- Soft inner layer of an exoskeleton's thigh shell, against the leg of a pilot without feeling. The thigh is 135 mm across.
- Datum: the shell's axis and mid-height; angle 0° points outward from the body, positive toward the front.
- It lies on a filler pad of 10 mm foam (−175° to −5°, heights −102 to 36) and, above that, on the shell's inner rib of hard nylon (from height 38 up, −168° to −23°, where the screws' slot begins). Both present a face of 72.5 mm radius. In front of them the shell's wall lies 10 mm further out.
- Four screws that hold the shell lie in an open slot, between about −6° and 23°, at heights 54 and 78. The driver reaches them across the shell, through 8 mm holes in the opposite wall between 157° and 186°, at heights 47 and 71. Both must stay open.
- As he rises from a chair, the thigh presses backward with up to 620 N.
- Left and right shells mirror each other; one stock item for both is welcome.
- Two a year.

Low, even pressure matters most here, so the liner covers nearly the whole rear half of the thigh in one piece, across the joint between pad and rib. It is 184 mm high and runs from −172° to 20°. Spread evenly over 135 × 184 mm, the 620 N would give about 25 kPa. They aren't spread evenly yet: over the pad the thigh sinks into 15 mm of foam, over the hard rib into only 5 mm. With one foam for both, the rib's 44 mm of height press three times as hard as the pad's 138 mm: 620 / (135 × (138 / 3 + 44)), about 51 kPa, on skin that feels nothing. Before the liner is made, the filler pad must be changed to a foam at least ten times as stiff as the liner's; the pressure over the rib then falls to about 29 kPa.

It is foam, cut flat and laid in. At 5 mm thick it fills the space between the 72.5 mm seat and the 67.5 mm radius of the thigh. Its front end reaches past pad and rib and has no seat behind it; there it only covers their edges.

From −10° to its front end the liner is only 112 mm high. Its upper edge there lies at height 46, about 4 mm below the driver's path to the lower screws. The other end, at −172°, stops just short of the driver's holes, so all four screws can be reached with the liner in place. The lower edge is cut back in the same way. That makes the piece symmetrical, and turned over it fits the other leg.

CAD program (CadQuery, mm):

```python
"""Thigh liner. z = 0 is its own mid-height, which lies at height -10 in the shell."""

import cadquery as cq

CUFF_WALL = 2.5
THIGH_SHELL_R = 85
LINER_T = 5
FILLER_T = 10


def curved_strip(r, thick, width, start, end):
    return (
        cq.Workplane("XZ")
        .center(r + thick / 2, 0)
        .rect(thick, width)
        .revolve(end - start, (-r - thick / 2, 0, 0), (-r - thick / 2, 1, 0))
        .rotate((0, 0, 0), (0, 0, 1), start)
    )


THIGH_PAD = (THIGH_SHELL_R - CUFF_WALL - FILLER_T, FILLER_T, 138, -175, -5)
THIGH_LINER = (THIGH_PAD[0] - LINER_T, LINER_T, 184, -172, 20)
LINER_NOTCH = (-10, 56)  # angle and height at which it begins: it leaves the shell's four screws open, and is cut in both edges to serve both legs


def make_thigh_liner():
    (r, thick, width, start, end), (angle, height) = THIGH_LINER, LINER_NOTCH
    return curved_strip(r, thick, width, start, angle).union(
        curved_strip(r, thick, 2 * height, angle, end)
    )


result = make_thigh_liner()
```
